Ten of these are needed a year to hold up the side feet of a harness arch on a moving therapy deck. The piece is welded square to the outer face of an 80 x 80 mm steel side rail and carries a 70 x 146 mm seat plate, laid crosswise and drilled for a post's bolts from below, 58 mm to each side of its middle. The seat's centre lies 555 mm out from that face, and its underside is level with the rail's top. When a user falls into the harness, a post presses on the seat with 5.5 kN. Outward there is free room to well beyond 800 mm. The piece moves with the deck, so its mass counts, and the air is that of a heated room.

This is a cantilever with its load near the tip: 5.5 kN x 0.555 m = 3.05 kN m at the weld.

Square hollow section of 80 x 80 x 4 mm has a section modulus of about 27,800 mm³, so the stress is 110 MPa, less than half the yield of S235. The tip sinks by about 1.5 mm. The section is as deep as the rail, so its top meets the seat's underside without packing, and its walls can be welded to the rail all round.

The length is 600 mm. The post's centre then lies 45 mm inside the end, and the seat's 70 mm along the piece lies wholly on it, with 10 mm left for a weld. Crosswise the seat overhangs by 33 mm on each side, so its bolts pass beside the section.

Both ends are sawn square and nothing is drilled. The outer end stays open, so the hollow needs no vent for welding. It is powder coated with the frame.

The model, in FreeCAD:

```python
"""Outrigger, centred on the origin with its length along x. The rail's outer face lies at x = -300, the seat's underside at z = 40."""

import FreeCAD as App
import Part
from FreeCAD import Vector

w, h, wall, r, length = 80, 80, 4, 8, 600


def rounded_bar(w, h, r, length):
    box = Part.makeBox(length, w, h, Vector(-length / 2, -w / 2, -h / 2))
    edges = [e for e in box.Edges if abs(e.CenterOfMass.x) < 0.001]
    return box.makeFillet(r, edges)


outer = rounded_bar(w, h, r, length)
inner = rounded_bar(w - 2 * wall, h - 2 * wall, r - wall, length + 20)

result = outer.cut(inner)
Part.show(result)
```
